A holder for a drone's folded arm, which passes well above the place where the holder can be screwed on.

- Mounting: a flat, upright face with two M4 screws, one 17 mm above the datum and one 17 mm below. Each has a steel sleeve, 5.5 mm outside and 4 mm long, with a 9 mm flange.
- Arm: a 40 mm tube, horizontal and 7° off parallel to the face. Its axis passes 74.1 mm out from the face and 60 mm above the datum, in the screws' plane. It enters from outside, toward the face.
- Second arm: it folds in from outside too, below the first. Its axis is level with the datum, passes 43.7 mm out from the face in the screws' plane, and is 7° off parallel the other way. Here it carries a sleeve 57 mm across, which the holder must clear.
- Release: by hand, at 30 to 60 N.
- Surroundings: rain, dust, spray drift, 0 to 40 °C.
- Quantity: 800 a year.

The difficulty is the height. A 60 N pull acts 43 mm above the upper screw, which makes 2.6 N m there. A plain leg, 14 mm wide and 4 mm thick, less the 5.5 mm hole, would see about 114 MPa, and moist nylon yields far below that. So a 3 mm web stands beside the screws and deepens toward the top. At the upper screw it is 15.7 mm deep, and alone it would bring the stress to about 21 MPa. It starts 5.5 mm from the screws' line, clear of the 9 mm flanges. Its front edge clears the second arm's sleeve by only about 1.4 mm, so it can't be made much deeper.

Above the leg, a pocketed arm with a 3 mm floor reaches out to a C with a 42 mm bore and a 37.2 mm mouth. Each jaw spreads 1.4 mm to pass the tube. I use unfilled PA6 because the jaws flex at every use. The shape is moulded nearly along the arm's direction, and the screw holes are drilled afterwards. The leg's front and the arm's underside lean 0.5° for the mould, so the web and the arm's floor stand at their wide end, and the pockets open at the other. With the web at the narrow end, the steel beside it would meet an undercut of 0.11 mm. The release force still needs a test.

The model, in build123d:

```python
"""Rear clip: x out from the face, y up from the datum, z along the face from the screws' plane."""

import math
from build123d import *

PIN_X = 163
PIN_Y = 211
ARM_SWEEP = 25
FRONT_Z = 503
FOLD = 108
DRAFT = 1
BEAM_X = 93
BEAM_W = 25
BEAM_Z = 413
BEAM_H = 60
BEAM_OUT = BEAM_X + BEAM_W
BEAM_MID = BEAM_Z + BEAM_H / 2
CAP_Y = 124
CAP_T = 12
CAP_SCREW_Z = 17
CLIP_W = 14
CLIP_BASE = 4
CLIP_MOUTH = 37.2
CLIP_R = 25.8
CLIP_SHIFT = 0.7
LIMITER_D = 5.5
TUBE_D = 40


def sin(angle):
    return math.sin(math.radians(angle))


def cos(angle):
    return math.cos(math.radians(angle))


def tan(angle):
    return math.tan(math.radians(angle))


def aim(at, way=(0, 0, 1)):
    """A place whose z points along way."""
    return Plane(Vector(at), z_dir=Vector(way)).location


def rod(a, b, d, d_end=None):
    plane, length = Plane(Vector(a), z_dir=Vector(b) - Vector(a)), (Vector(b) - Vector(a)).length
    return Solid.make_cone(d / 2, d_end / 2, length, plane) if d_end else Solid.make_cylinder(d / 2, length, plane)


def ring(points):
    return Wire.make_polygon([Vector(*p) for p in points])


def turned(profile, axis="Z"):
    """An outline of (radius, height), revolved."""
    if axis == "Z":
        return Solid.revolve(Face(ring([(r, 0, h) for r, h in profile])), 360, Axis.Z)
    return Solid.revolve(Face(ring([(h, r * cos(-45), r * sin(-45)) for r, h in profile])), 360, Axis.X)


def drilled(holes):
    """Holes (mouth, way, diameter, depth) as a twist drill leaves them."""
    return [turned([(0, 0), (d / 2, 0), (d / 2, depth), (0, depth + d / 2 / tan(59))]).moved(aim(at, way)) for at, way, d, depth in holes]


def grown(outline, by):
    """An anticlockwise outline with each side moved outward."""
    out = []
    for a, b, c in zip(outline[-1:] + outline[:-1], outline, outline[1:] + outline[:1]):
        m, n = (Vector(q[1] - p[1], p[0] - q[0]).normalized() for p, q in ((a, b), (b, c)))
        move = (m + n) * (by / (1 + m.dot(n)))
        out.append((b[0] + move.X, b[1] + move.Y))
    return out


def drafted(outline, z0, z1, angle=DRAFT):
    """An anticlockwise outline at z0, drawn to z1; it narrows by the angle."""
    far = grown(outline, -abs(z1 - z0) * tan(angle))
    ends = [[(x, y, z) for x, y in points] for points, z in ((outline, z0), (far, z1))]
    sides = [Face(ring([ends[0][k - 1], ends[0][k], ends[1][k], ends[1][k - 1]])) for k in range(len(outline))]
    solid = Solid(Shell([Face(ring(ends[0])), Face(ring(ends[1])), *sides]))
    return solid.fix()


def clip_x(y):
    """Where a folded arm passes, y past the middle."""
    return PIN_X + (PIN_Y + y) * tan(90 + ARM_SWEEP - FOLD)


CLIP_X = BEAM_OUT + CAP_T
REAR_CLIP_HOLES = [((CLIP_BASE + 1, z, 0), (-1, 0, 0), LIMITER_D, CLIP_BASE + 2) for z in (-CAP_SCREW_Z, CAP_SCREW_Z)]


def jaws(x, y):
    """The C that takes a folded arm, about (x, y), open to +x. Its jaws taper to their tips, spread 1.4 mm each, and are meant to let go at 30 to 60 N."""
    half, inner = CLIP_W / 2, TUBE_D / 2 + 1
    outside = turned([(0, -half), (CLIP_R - 0.1, -half), (CLIP_R + 0.1, half), (0, half)]).moved(Pos(x - CLIP_SHIFT, y, 0))
    inside = turned([(0, -half), (inner + 0.13, -half), (inner, half), (0, half)]).moved(Pos(x, y, 0))
    mouth = drafted([(x, y - CLIP_MOUTH / 2), (x + 10, y - CLIP_MOUTH / 2), (x + 13, y - 20.5), (x + 13, y - 30), (x + 30, y - 30), (x + 30, y + 30), (x + 13, y + 30), (x + 13, y + 20.5), (x + 10, y + CLIP_MOUTH / 2), (x, y + CLIP_MOUTH / 2)], half, -half, -DRAFT)
    return outside, [inside, mouth]


def clip_pocket(outline, x, y):
    """A pocket that leaves the C about (x, y) standing."""
    half = CLIP_W / 2
    return drafted(outline, -half, half - 3) - rod((x - CLIP_SHIFT, y, -half), (x - CLIP_SHIFT, y, half), 2 * CLIP_R - 0.8, 2 * CLIP_R - 0.4)


CLIP_WEB, CLIP_WEB_Z = [(0.15, -25.8), (CLIP_BASE + 2, -25.8), (20, 35), (0.15, 26)], (5.5, 8.5)  # it stiffens the leg beside the screws, and stands at the wide end of the draft, so that it leaves no undercut
holes = REAR_CLIP_HOLES

x, y, half = clip_x(CAP_Y) - CLIP_X, FRONT_Z - BEAM_MID, CLIP_W / 2
with BuildPart() as clip:
    outside, inside = jaws(x, y)
    add(outside)
    add(drafted([(0, -26), (CLIP_BASE, -26), (CLIP_BASE, 24), (24, 37), (x - 16, y - 17), (x - 18, y + 14), (30, y + 8), (0, 42)], half, -half, 0.5))
    add(drafted(CLIP_WEB, *CLIP_WEB_Z))
    add(inside, mode=Mode.SUBTRACT)
    for pocket in ([(3, 26.5), (19, 37.2), (19, 55), (3, 40)], [(22, 39.5), (34, 41.5), (34, 66), (31, 65.5), (22, 57.5)], [(36.4, 41.4), (x - 17, y - 15), (x - 18, y + 12.3), (36.4, 66.8)]):
        add(clip_pocket(pocket, x, y), mode=Mode.SUBTRACT)
    add(drilled(holes), mode=Mode.SUBTRACT)

result = clip.part
```
